An air-cooled flat-twin engine with an upright crankshaft needs a wheel that blows cooling air outward into a housing and also carries the clutch's flywheel. Heights count upward from the large end of the crankshaft's taper, which is 17 mm across there and narrows 1:10 over 28 mm; an M10 x 1 thread continues above, and its nut must seat at 42 mm. The flywheel is 6 mm thick, lies at 36 mm, has a 20 mm centring bore and four holes for M4 on a 16 mm radius. The housing is lowered over the wheel through a 112 mm opening; its floor then lies 5 mm below the datum and its roof 24 mm above, with an 84 mm inlet. The wheel runs at 9,000 rpm, passes 5.8 N m to the flywheel and works in dusty air up to 40 °C. We need 120 a year.

One piece does both jobs, so the torque path has no extra joint. I turn it from 6061 bar together with its taper, which keeps the disc and the flywheel's seat true to the crankshaft.

The disc is 4 mm thick and 110 mm across, so the housing's opening passes over it with 1 mm to spare all round. Eight straight radial blades, 3 mm thick, rise to 22 mm, 2 mm under the roof. Between them at the 44 mm hub there is about 14 mm, enough for a 12 mm cutter, and the root radius of 6.5 mm suits that cutter.

The hub rises to 36 mm for the flywheel. A 20 mm spigot centres it and ends at 42 mm, where the crank nut clamps the whole wheel onto its taper. Four M4 threads, 10 mm deep, hold the flywheel. If friction failed, each screw would carry only 5.8 / 0.016 / 4 = 91 N.

The model, in FreeCAD:

```python
"""Fan."""

import math

import FreeCAD as App
import Part
from FreeCAD import Vector

EDGE = 0.5  # lead-in chamfer of bores, seats and shaft ends
PITCH = {3: 0.5, 4: 0.7, 5: 0.8, 6: 1, 8: 1.25, 10: 1}  # ISO metric threads; M10 is fine
PRESS = 0.02
FLYWHEEL_Z = 488
FLYWHEEL_T = 6
FAN_Z, FAN_D, FAN_DISC, FAN_H, FAN_BLADES, FAN_HUB, FAN_SPIGOT = 452, 110, 4, 22, 8, 44, 20
FAN_ROOT_R = 6.5  # at the blades' roots
FAN_SCREWS = [(16 * math.cos(math.radians(a)), 16 * math.sin(math.radians(a))) for a in (70, 160, 250, 340)]
TAPER = (17, 14)
TAPER_L = 30


def half_section(corners):
    """A face to revolve, through corners (radius, height) or (radius, height, chamfer)."""
    points = []
    for before, here, after in zip(corners[-1:] + corners, corners, corners[1:] + corners[:1]):
        corner = Vector(here[0], 0, here[1])
        if len(here) > 2:
            for to in (before, after):
                points.append(corner + (Vector(to[0], 0, to[1]) - corner).normalize() * here[2])
        else:
            points.append(corner)
    return Part.Face(Part.makePolygon(points + points[:1]))


def bore(diameter, depth, position):
    return Part.makeCylinder(diameter / 2, depth, position - Vector(0, 0, depth))


def tapped(size, depth, position):
    """A blind thread, drilled three pitches deeper."""
    thread = bore(size, depth, position)
    drill = bore(round(size - PITCH[size], 1), depth + 3 * PITCH[size], position)
    return [thread, drill]


def blade(width):
    """The blade along +x, with its root fillets; its flat inner end lies inside the hub."""
    hub_r, tip_r = FAN_HUB / 2, FAN_D / 2
    y = width / 2
    centre_r = hub_r + FAN_ROOT_R
    centre_y = y + FAN_ROOT_R
    centre_x = math.sqrt(centre_r**2 - centre_y**2)
    middle = math.radians(225) + math.asin(centre_y / centre_r) / 2
    tip_x = math.sqrt(tip_r**2 - y**2)

    # one side of the blade, from the hub to the tip
    side = [
        (centre_x * hub_r / centre_r, centre_y * hub_r / centre_r),
        (centre_x + FAN_ROOT_R * math.cos(middle), centre_y + FAN_ROOT_R * math.sin(middle)),
        (centre_x, y),
        (tip_x, y),
    ]
    root, mid, flank, tip = [Vector(px, py, FAN_DISC) for px, py in side]
    root2, mid2, flank2, tip2 = [Vector(px, -py, FAN_DISC) for px, py in side]
    edges = [
        Part.LineSegment(root2, root).toShape(),
        Part.Arc(root, mid, flank).toShape(),
        Part.LineSegment(flank, tip).toShape(),
        Part.Arc(tip, Vector(tip_r, 0, FAN_DISC), tip2).toShape(),
        Part.LineSegment(tip2, flank2).toShape(),
        Part.Arc(flank2, mid2, root2).toShape(),
    ]
    return Part.Face(Part.Wire(edges)).extrude(Vector(0, 0, FAN_H - FAN_DISC))


top = FLYWHEEL_Z - FAN_Z
body = half_section([
    ((TAPER[0] - PRESS) / 2, 0),
    (FAN_D / 2, 0, EDGE),
    (FAN_D / 2, FAN_DISC),
    (FAN_HUB / 2, FAN_DISC),
    (FAN_HUB / 2, top, EDGE),
    (FAN_SPIGOT / 2 - 0.01, top),
    (FAN_SPIGOT / 2 - 0.01, top + FLYWHEEL_T, EDGE),
    (5.25, top + FLYWHEEL_T),
    (5.25, TAPER_L),
    ((TAPER[1] - PRESS) / 2, TAPER_L),
]).revolve(Vector(0, 0, 0), Vector(0, 0, 1), 360)

first = blade(3)
blades = [first.rotated(Vector(0, 0, 0), Vector(0, 0, 1), i * 360 / FAN_BLADES) for i in range(FAN_BLADES)]
fan = body.multiFuse(blades)

for x, y in FAN_SCREWS:
    for hole in tapped(4, 10, Vector(x, y, top)):
        fan = fan.cut(hole)

result = fan
Part.show(result)
```
